This is the upright side of a combat robot's box. It carries two wheels and a drive motor. Two are needed a year, and mass is tight.

Datum: x forward, z up from the ground, in mm. The box's rear face is x −18.

- Floor and lid, 3 mm thick, fill z 4–7 and 63–66. Their 12.6 mm fingers sit every 24 mm from x −4, to 284 below and 236 above.
- Rear wall, 3 mm: fingers at z 23 and 47.
- Sloping armour bears on the front edge, from (296.4, 4) to (268.8, 66), with up to 3,000 N.
- Axles, 5.97 mm: (9.4, 40) and (222.4, 30). They set belt tension.
- Gearmotor: (111, 27), 22 mm boss, four M3 on a 28 mm circle at 45°.
- M4 standoffs: (74, 26) and (175, 31).
- M4 nut blocks: z 52 at x −4, 30, 180; z 18 at x 30, 180, 270.

Everything that mates here lies in one plane, so the wall is a flat plate, laser-cut from 3 mm 7075. No bends or pockets are needed, and a single pair needs no tooling.

The armour bears on the sloping front edge. That edge is 68 mm long, so 3,000 N on 68 × 3 mm is 15 MPa, and the plate needs no flange.

Finger slots are 13.0 mm wide, 0.2 mm clear on each side. The fingers locate the box. The nut-block holes are therefore 5 mm for M4 screws, loose enough not to fight them. Apart from the one at x −4, they belong to rows at 30 mm pitch, whose other holes stay free.

The two axle holes and the motor's boss hole are the exception. A laser edge is too rough to hold belt centres, so the axle holes are reamed to 6.0 mm, 0.03 mm over the axle, and the boss hole is cut small by the laser and then bored to 22.03 mm, 0.03 mm over the boss. A 22.2 mm hole is too loose for the belts: it lets the motor sit 0.1 mm off centre, which takes or adds 0.2 mm of their 0.3 mm stretch, so a strand meant to carry 40 N may carry anything from 13 to 67 N. In the bored hole, the boss's play moves that tension by only 4 N. The motor's four screws pass through 3.4 mm holes.

CAD program (build123d, mm):

```python
"""Side wall, drawn flat: y here is the height above the ground (the brief's z), and z is the plate's thickness."""

import math
from build123d import *

M3_CLEAR = 3.4
M4_CLEAR = 4.5
PLATE = 3
BOX_REAR = -18
BOX_BOTTOM, BOX_TOP = 4, 66
FLOOR_Z = BOX_BOTTOM + PLATE
LID_Z = BOX_TOP - PLATE
PLAY = 0.2  # on each side of a finger or tab
FINGER, FINGER_PITCH, FIRST_FINGER = 12.6, 24, -4
TOP_FINGERS = [FIRST_FINGER + FINGER_PITCH * k for k in range(11)]
BOTTOM_FINGERS = [FIRST_FINGER + FINGER_PITCH * k for k in range(13)]
CORNER_FINGERS = (23, 47)  # heights
GRID, GRID_HOLE = 30, 5
BLOCK_UP = 11
WEDGE_ANGLE = 66
WEDGE_TOE = 301.5
WEDGE_T = 3
STANDOFFS = ((74, 26), (175, 31))
AXLE_D = 6
REAR_D = 80
FRONT_D = 60
DRIVE_X, DRIVE_Z = 111, 27
PITCH = 5
DRIVE_TEETH, REAR_TEETH, FRONT_TEETH, DRIVE_BELT_TEETH = 20, 28, 21, 65
DRIVE_STRETCH = 0.3  # the fixed centres draw each drive belt so much longer than it is sold: about 40 N a strand
GEAR_BOSS = 22
BOSS_FIT = 0.03  # the hole is bored so much over the boss, as it sets the belt centres
GEAR_PCD = 28


def polar(radius, angle, centre=(0, 0)):
    return centre[0] + radius * math.cos(math.radians(angle)), centre[1] + radius * math.sin(math.radians(angle))


def behind_wedge(z):
    """The point (x, z) of the wedges' back face at that height."""
    slope = math.radians(WEDGE_ANGLE)
    return WEDGE_TOE - z / math.tan(slope) - WEDGE_T / math.sin(slope), z


def pitch_r(teeth):
    return teeth * PITCH / (2 * math.pi)


def centres(driver, driven, length):
    """The distance between two pulleys that a belt of that length spans."""
    r1, r2, span = pitch_r(driver), pitch_r(driven), length / 3
    for _ in range(20):
        lean = math.asin((r1 - r2) / span)
        span = (length - r1 * (math.pi + 2 * lean) - r2 * (math.pi - 2 * lean)) / (2 * math.cos(lean))
    return span


def axle_at(teeth, wheel_d, way):
    rise = wheel_d / 2 - DRIVE_Z
    return DRIVE_X + way * math.sqrt(centres(DRIVE_TEETH, teeth, DRIVE_BELT_TEETH * PITCH + DRIVE_STRETCH) ** 2 - rise ** 2), wheel_d / 2


DRIVE_AT = (DRIVE_X, DRIVE_Z)
REAR_AT, FRONT_AT = axle_at(REAR_TEETH, REAR_D, -1), axle_at(FRONT_TEETH, FRONT_D, 1)
GEAR_SCREWS = [polar(GEAR_PCD / 2, 45 + 90 * k, DRIVE_AT) for k in range(4)]

upper = [(x, LID_Z - BLOCK_UP) for x in (BOX_REAR + PLATE + BLOCK_UP, *range(GRID, 9 * GRID, GRID))]
lower = [(GRID * i, FLOOR_Z + BLOCK_UP) for i in range(10) if abs(GRID * i - DRIVE_X) > GRID]
with BuildPart() as wall:
    with BuildSketch():
        Polygon((BOX_REAR, BOX_BOTTOM), behind_wedge(BOX_BOTTOM), behind_wedge(BOX_TOP), (BOX_REAR, BOX_TOP), align=None)
        with Locations(*[(x, BOX_TOP) for x in TOP_FINGERS], *[(x, BOX_BOTTOM) for x in BOTTOM_FINGERS]):
            Rectangle(FINGER + 2 * PLAY, 2 * PLATE, mode=Mode.SUBTRACT)
        with Locations(*[(BOX_REAR, z) for z in CORNER_FINGERS]):
            Rectangle(2 * (PLATE + PLAY), FINGER + 2 * PLAY, mode=Mode.SUBTRACT)
        with Locations(*upper, *lower):
            Circle(GRID_HOLE / 2, mode=Mode.SUBTRACT)
        with Locations(REAR_AT, FRONT_AT):
            Circle(AXLE_D / 2, mode=Mode.SUBTRACT)
        with Locations(*STANDOFFS):
            Circle(M4_CLEAR / 2, mode=Mode.SUBTRACT)
        with Locations(DRIVE_AT):
            Circle((GEAR_BOSS + BOSS_FIT) / 2, mode=Mode.SUBTRACT)
        with Locations(*GEAR_SCREWS):
            Circle(M3_CLEAR / 2, mode=Mode.SUBTRACT)
    extrude(amount=PLATE)

result = wall.part
```
